Five leads have to pass a motor's brake on their way to the rear: three phase leads of 2.4 mm at mains voltage and two 1.4 mm leads of a thermal circuit, which must stay apart from them. The brake body offers a flat 34.5 mm from the shaft axis, with two M3 threads 16.5 mm either side of its centre line. Forward of the flat's rear end, our datum, the threads lie at 3.5 mm and the flat stops at 29.5 mm; beyond it a disc of 33 mm radius spins. The same piece holds a plug, 22.4 mm wide and 4.2 mm thick, by glue and by two side lugs 2 mm long at 38.5 mm, so that it meets a fixed header 37.8 mm off the axis, face at 42 mm. The housing's bore has a radius of 43.75 mm. It is about 100 °C in there, and we build 6,000 a year.

An open trough does all of this, and moulds without slides, parted on the face that lies on the flat. Glass-filled PBT of V0 grade stands the heat and insulates.

The trough is 41 mm long. It reaches 11.5 mm past the flat, so its floor also screens the leads from the spinning disc, and it ends 1 mm short of the header. Floor and walls are 1.2 mm thick. Its side walls are 6 mm high and 25 mm apart over the outside, so their top edges lie 42.4 mm from the axis, which leaves more than 1 mm to the bore.

The side walls stand 22.6 mm apart for the plug. Each is interrupted for 2.2 mm, and the plug's lugs sit in these gaps and take the push when it mates. The gaps are open at the top, so glue holds the plug down on the floor. A partition starts behind the plug and runs to the rear end, with the phases on its wide side and the thermal leads on the other. If it were no higher than the walls, it would stop 3 mm short of the bore, and a slack lead of either kind could slip over it. So the partition alone rises to 8 mm above the flat; that leaves 1 mm, too little for even the 1.4 mm leads. Two ears take the screws.

CAD program (CadQuery, mm):

```python
"""Lead duct. Screwed to the brake's flat, it holds the stator plug and walls the leads off from the spinning disc; a partition keeps the thermal circuit from the phases.

x runs across the flat and z out from it. y runs rearward along the shaft, and the flat's rear end lies at y = 169.5.
"""

import cadquery as cq

JOINT = 180
SPIGOT_L = 4.5
PAD_H = 6
WALL_AT = JOINT - SPIGOT_L
BRAKE_END = WALL_AT - PAD_H
STATOR_PLUG = (4.2, 22.4)
STATOR_PLUG_END = 135
DUCT_AT, DUCT_WALL, DUCT_H, DUCT_PARTITION, DUCT_CATCH = 128.5, 1.2, 6, 4.2, (131, 2)
DUCT_PARTITION_H = 8  # 1 mm short of the housing's bore, so that no lead slips over it
DUCT_SCREWS = [(side * 16.5, BRAKE_END - 3.5) for side in (1, -1)]  # across, along

inside, length = STATOR_PLUG[1] / 2 + 0.1, BRAKE_END - DUCT_AT
catch, catch_l = DUCT_CATCH[0], DUCT_CATCH[1] + 0.2
ear_w = 2 * (BRAKE_END - DUCT_SCREWS[0][1]) - 0.2
part = (
    cq.Workplane("XY")
    .moveTo(0, DUCT_AT + length / 2)
    .rect(2 * (inside + DUCT_WALL), length)
    .extrude(DUCT_WALL)
    .moveTo(0, DUCT_SCREWS[0][1])
    .slot2D(2 * DUCT_SCREWS[0][0] + ear_w, ear_w)
    .extrude(DUCT_WALL)
    .pushPoints(DUCT_SCREWS)
    .circle(1.6)
    .cutBlind(DUCT_WALL)
)
walls = [(side * (inside + DUCT_WALL / 2), start, end) for side in (1, -1) for start, end in ((DUCT_AT, catch - catch_l / 2), (catch + catch_l / 2, BRAKE_END))]
for ribs, high in ((walls, DUCT_H), ([(DUCT_PARTITION, STATOR_PLUG_END, BRAKE_END)], DUCT_PARTITION_H)):
    for x, start, end in ribs:
        rib = (
            cq.Workplane("XY", origin=(x, (start + end) / 2, DUCT_WALL))
            .rect(DUCT_WALL, end - start)
            .extrude(high - DUCT_WALL, taper=1)
        )
        part = part.union(rib)

result = part
```
